Keep a turning hose connector from being pulled out of a pool cleaner's neck. Assembly is by hand, without tools, and it should come apart for service.

z = 0 is the neck's shoulder. A step 46 mm in diameter centres the part up to z = 2; above it a spigot, 43.6 mm in diameter, rises to z = 21.7. The spigot carries two opposite hooks. Their undersides are at z = 17, they reach out to 45.8 mm in diameter, and each covers a width of 15.6 mm up to a stop. On the way in there is a bump that reaches a radius of 22.3 mm.

The connector's flange is 43.2 mm in diameter and lies from z = 23.7 to 26.5. It rests on the bearing's flange, which is as wide and lies 2 mm thick on the spigot's end. It must turn freely. Above it the connector is 40 mm in diameter. The hose pulls with up to 20 N, in chlorinated water and sun. We build 30,000 a year.

A thread would take several turns and could jam on grit. The hooks suggest a bayonet collar: set it down and give it a quarter turn. PP lets the 1.8 mm wall spring over the bump.

Two lugs, 15.4 mm wide and 2.9 mm high, reach in to a radius of 21.95 mm, which is 0.15 mm off the spigot. They overlap the hooks by 0.95 mm, so 20 N presses with 20 / (2 × 15.4 × 0.95) ≈ 0.7 MPa. The bump stands 0.35 mm into their path and holds the collar closed.

The lip begins at z = 27.0, which gives the flange 0.5 mm of end play. Its 40.6 mm hole clears the connector and overlaps the flange by 1.3 mm all round. Two ribs outside give the fingers a hold.

The lugs are undercuts. A window through the lip over each one lets a blade of the mould form its top, so no slide has to work inside. Two outer slides form the ribs.

The part in FreeCAD (millimetres):

```python
"""Swivel retainer. A bayonet collar: it is set on the neck's top rib and given a quarter turn by hand. The connector's flange turns freely under its lip."""

import math
import FreeCAD as App
import Part
from FreeCAD import Vector

BORE_DRAFT = 0.6
PLAY = 0.2
LEAD_IN = 0.6
HEAD_Z = 468
NECK_RIBS = (62.5, 74.2)
NECK_RIB = 2.2
NECK_TOP = NECK_RIBS[1] + NECK_RIB / 2
SPIGOT_R = 21.8
SPIGOT_TOP = 97
LUG_Z = 17
LUG_HEIGHT = 3
LUG_WIDTH = 15.4
BEARING_FLANGE = 2
END_PLAY = 0.5
SWIVEL_Z = HEAD_Z + SPIGOT_TOP
FLANGE_THICK = 2.8
CONNECTOR_Z = SWIVEL_Z + BEARING_FLANGE
CONNECTOR_RIB_R = 20
RETAINER_Z = HEAD_Z + NECK_TOP
RETAINER_R, RETAINER_BORE_R, RETAINER_HEIGHT, RETAINER_RIBS, RETAINER_RIB_R = 24.8, 23, 29.4, (21.3, 28.3), 26.2
LUG_BORE_R = SPIGOT_R + 0.15


def slope(degrees):
    return math.tan(math.radians(degrees))


def turned(*points):
    """A solid of revolution about z, from its (radius, z) corners."""
    corners = [Vector(r, 0, z) for r, z in points]
    profile = Part.Face(Part.makePolygon(corners + corners[:1]))
    return profile.revolve(Vector(0, 0, 0), Vector(0, 0, 1), 360)


def ring_rib(inner, outer, z, thick=NECK_RIB):
    """A rib round a neck, thinner at its tip."""
    return turned((inner, z - thick / 2), (outer, z - thick / 3), (outer, z + thick / 3), (inner, z + thick / 2))


def rectangle(width, depth, z):
    """A rectangular wire centred on the z axis."""
    x, y = width / 2, depth / 2
    return Part.makePolygon([Vector(-x, -y, z), Vector(x, -y, z), Vector(x, y, z), Vector(-x, y, z), Vector(-x, -y, z)])


def retainer_windows():
    """A window through the lip over each lug, for the blade that moulds its top."""
    top = RETAINER_HEIGHT + 1
    draft = (top - LUG_Z) * slope(BORE_DRAFT)
    blade = Part.makeLoft([
        rectangle(LUG_WIDTH, 4 * RETAINER_R, LUG_Z - 0.1),
        rectangle(LUG_WIDTH + 2 * draft, 4 * RETAINER_R + 2 * draft, top - 0.1),
    ], True, True)
    return blade.common(turned((LUG_BORE_R, LUG_Z - 1), (RETAINER_BORE_R + 0.15, LUG_Z - 1), (RETAINER_BORE_R + 0.15 + draft, top), (LUG_BORE_R - draft, top)))


lip, mouth = CONNECTOR_Z + FLANGE_THICK + END_PLAY - RETAINER_Z, CONNECTOR_RIB_R + 0.3
lugs = turned((LUG_BORE_R, LUG_Z - LUG_HEIGHT), (RETAINER_R - 1, LUG_Z - LUG_HEIGHT - LEAD_IN), (RETAINER_R - 1, LUG_Z - 0.1), (LUG_BORE_R, LUG_Z - 0.1))
lugs = lugs.common(Part.makeBox(LUG_WIDTH, 4 * RETAINER_R, 2 * RETAINER_HEIGHT, Vector(-LUG_WIDTH / 2, -2 * RETAINER_R, -RETAINER_HEIGHT)))

retainer = turned((RETAINER_BORE_R + lip * slope(BORE_DRAFT), 0), (RETAINER_R + PLAY, 0), (RETAINER_R, RETAINER_HEIGHT), (mouth, RETAINER_HEIGHT), (mouth, lip), (RETAINER_BORE_R, lip))
for z in RETAINER_RIBS:
    retainer = retainer.fuse(ring_rib(RETAINER_R - 0.5, RETAINER_RIB_R, z)).removeSplitter()
retainer = retainer.fuse(lugs).removeSplitter()
retainer = retainer.cut(retainer_windows()).removeSplitter()

result = retainer
Part.show(result)
```
